A robot's emptying station is closed from below by this part, which also carries the fan, the dust chute and the mains supply. Origin: floor under the middle of the station's lower front, y toward the robot, in mm.

- Housing opening: x ±100, y −139 to −3, corners rounded 13, lower edge at z 2. Glued feet, 2 high, stand below it.
- Housing bosses end at z 94: (±90, −42), (±86, −128). Screws 2.6 × 10, driven from below.
- Fan, 0.75 kg, at (30, −84), in a rubber cup 63 across with two flats 47 apart facing ±y, from z 5 to 23. Starting torque 0.3 N m.
- Chute ears, 5 thick in all, rest at z 41.5: (37, −26), (−70, −80). Screws 2.6 × 10. Its underside, z 22, has a rubber plug 31 across at (−66, −56), which the user pulls out from below.
- Supply's flange, 2 thick, at z 12: (−46, −84), (−46, −132). Screws 2.6 × 8.
- 230 V inside.
- 50,000 a year.

Everything heavy in the station stands on this plate, so it can be loaded and wired in the open before it closes the housing. It is flame-retardant ABS, injection moulded without slides: all posts, wells and pockets run upright.

The plate is 3 mm thick with 0.3 mm of gap round it. Four hollow towers rise to z 94. A screwdriver reaches up through them, so 10 mm screws do where a flat sole would need screws nearly 100 mm long.

A raised rim holds the fan's rubber cup. Its flats take the starting torque, about 0.3 / 0.028 = 11 N on each, so the fan can't turn in its seat and strain its leads.

Under the chute's plug a well passes through the plate, 33.6 mm wide for the 31 mm plug. The user clears a blockage there without opening the part of the station that holds the mains. Posts for chute and supply take screws from above.

The part in build123d (millimetres):

```python
"""Station sole."""

import math
from build123d import *

WALL = 2.5
DRAFT, RIB_DRAFT = 1.0, 0.6
ROOT_COVE = 1.0
PLAY = 0.3
SIDES = (1, -1)
PILOT = 2.05
CLEAR = 2.9
BOSS = 5.6
STATION_HALF = 103
STATION_BACK = -142
STATION_WALL = 3
SOLE_Z = 2
SOLE_SCREWS, SOLE_TOWER_Z = [(90, -42), (-90, -42), (86, -128), (-86, -128)], 94
FAN_AT = (30, -84)
FAN_Z = 12
FAN_FOOT = (56, 40, 12)
FAN_CUP_WALL = 3.5
RISER_AT = (-66, -56)
RISER_D = 32
CHUTE_Z = (22, 44)
SUPPLY_AT = (-46, -108)
SUPPLY_SIZE = (54, 40, 28)


def disc(d, *places):
    with BuildSketch() as sketch:
        with Locations(*(places or [(0, 0)])):
            Circle(d / 2)
    return sketch.sketch


def oblong(width, height, *places, r=0):
    with BuildSketch() as sketch:
        with Locations(*(places or [(0, 0)])):
            if 2 * r >= min(width, height):
                SlotOverall(max(width, height), min(width, height), rotation=90 * (height > width))
            elif r:
                RectangleRounded(width, height, r)
            else:
                Rectangle(width, height)
    return sketch.sketch


def rect(x0, x1, y0, y1, r=0):
    return oblong(abs(x1 - x0), abs(y1 - y0), ((x0 + x1) / 2, (y0 + y1) / 2), r=r)


def rounded(outline, *corners):
    """The outline with the corner nearest each (x, y, radius) rounded."""
    with BuildSketch() as sketch:
        add(outline)
        for x, y, r in corners:
            fillet(sketch.vertices().sort_by_distance((x, y, 0))[0], r)
    return sketch.sketch


def edges_at(edges, level, on=Plane.XY):
    """Those that lie so far from the plane."""
    return [edge for edge in edges if all(abs(on.to_local_coords(edge @ k).Z - level) < 0.001 for k in (0, 0.5, 1))]


def corners(part, hollow=True):
    """Its sharp inside edges, or its sharp outside ones."""
    meeting = {}
    for face in part.faces():
        for edge in face.edges():
            if edge.length > 0.001:
                meeting.setdefault(edge, []).append(face.normal_at(edge @ 0.5))
    return [edge for edge, normals in meeting.items() if normals[0].cross(normals[-1]).dot(edge % 0.5) * (-1 if hollow else 1) > 0.3]


def tapered(sketch, start, end, draft=DRAFT, on=Plane.XY, r=0):
    """The sketch, true to size at start, extruded to end; it narrows on the way by the draft, and r rounds its edges at the end."""
    way = on.z_dir * math.copysign(1, end - start)
    solids = extrude(on.offset(start) * sketch, abs(end - start), dir=way, mode=Mode.PRIVATE).solids()
    if draft:
        neutral = Plane(on.offset(start).origin, z_dir=way)
        solids = [s.draft([f for f in s.faces() if abs(f.normal_at().dot(way)) < 0.01], neutral, draft) for s in solids]
    if r:
        solids = [s.fillet(r, edges_at(s.edges(), end, on)) for s in solids]
    return Part(solids)


def pad(sketch, start, end, draft=DRAFT, on=Plane.XY, r=0):
    add(tapered(sketch, start, end, draft, on, r))


def pocket(sketch, mouth, floor, draft=DRAFT, on=Plane.XY, r=0):
    add(tapered(sketch, mouth, floor, draft, on, r), mode=Mode.SUBTRACT)


def bore(d, mouth, floor, *places, on=Plane.XY):
    pocket(disc(d, *places), mouth, floor, 0, on)


def lead_in(d, mouth, way, *places, size=0.4, on=Plane.XY):
    """Chamfers the mouth of a bore that runs that way (1 or -1) from it."""
    pocket(disc(d + 2 * size, *places), mouth, mouth + way * (size + 0.1), 45, on)


def screw_posts(places, foot, top, depth=9, boss=BOSS, pilot=PILOT):
    way = math.copysign(1, top - foot)
    pad(disc(boss + 2 * abs(top - foot) * slope(RIB_DRAFT), *places), foot, top, RIB_DRAFT)
    pocket(disc(pilot + 0.08, *places), top, top - way * depth, RIB_DRAFT)
    lead_in(pilot + 0.08, top, -way, *places, size=0.3)


def slope(angle):
    return math.tan(math.radians(angle))


SOLE_TOP = SOLE_Z + STATION_WALL


def station_foot(grow=0):
    return rect(-STATION_HALF - grow, STATION_HALF + grow, STATION_BACK - grow, grow, 16 + grow)


CHUTE_SCREWS = [(37, -26), (-70, -80)]


def fan_foot(grow=0):
    d, flats, _ = FAN_FOOT
    return disc(d + 2 * grow) & oblong(2 * d, flats + 2 * grow)


FAN_CUP_TOP = FAN_Z + FAN_FOOT[2] - 1


def fan_cup():
    outline = fan_foot(FAN_CUP_WALL)
    return tapered(rounded(outline, *((x * FAN_FOOT[1] / 2, y * FAN_FOOT[1] / 2, 3) for x in SIDES for y in SIDES)), FAN_CUP_TOP, SOLE_TOP, r=ROOT_COVE)


with BuildPart() as sole:
    pad(station_foot(-STATION_WALL - PLAY), SOLE_Z, SOLE_TOP, 0)
    pad(disc(12, *SOLE_SCREWS), SOLE_TOP, SOLE_TOWER_Z, RIB_DRAFT)
    pocket(disc(8.2, *SOLE_SCREWS), SOLE_Z, SOLE_TOWER_Z - WALL, RIB_DRAFT)
    bore(CLEAR, SOLE_TOWER_Z - WALL, SOLE_TOWER_Z, *SOLE_SCREWS)
    pad(Pos(*FAN_AT) * fan_foot(FAN_CUP_WALL + 2.2), SOLE_TOP, FAN_CUP_TOP, RIB_DRAFT)  # its flats take the fan's torque
    pad(disc(RISER_D + 6, RISER_AT), SOLE_TOP, CHUTE_Z[0] - 0.2, RIB_DRAFT)  # well that leads to the chute's clean-out
    pocket(disc(RISER_D + 1.6, RISER_AT), SOLE_Z, CHUTE_Z[0] - 0.2, RIB_DRAFT)
    screw_posts(CHUTE_SCREWS, SOLE_TOP, CHUTE_Z[1] - WALL, 22)
    screw_posts([(SUPPLY_AT[0], SUPPLY_AT[1] + side * (SUPPLY_SIZE[1] / 2 + 4)) for side in SIDES], SOLE_TOP, SOLE_TOP + 7, 7.5)
    fillet(edges_at(corners(sole.part), SOLE_TOP), ROOT_COVE)
    add(Pos(*FAN_AT) * fan_cup(), mode=Mode.SUBTRACT)

result = sole.part
```
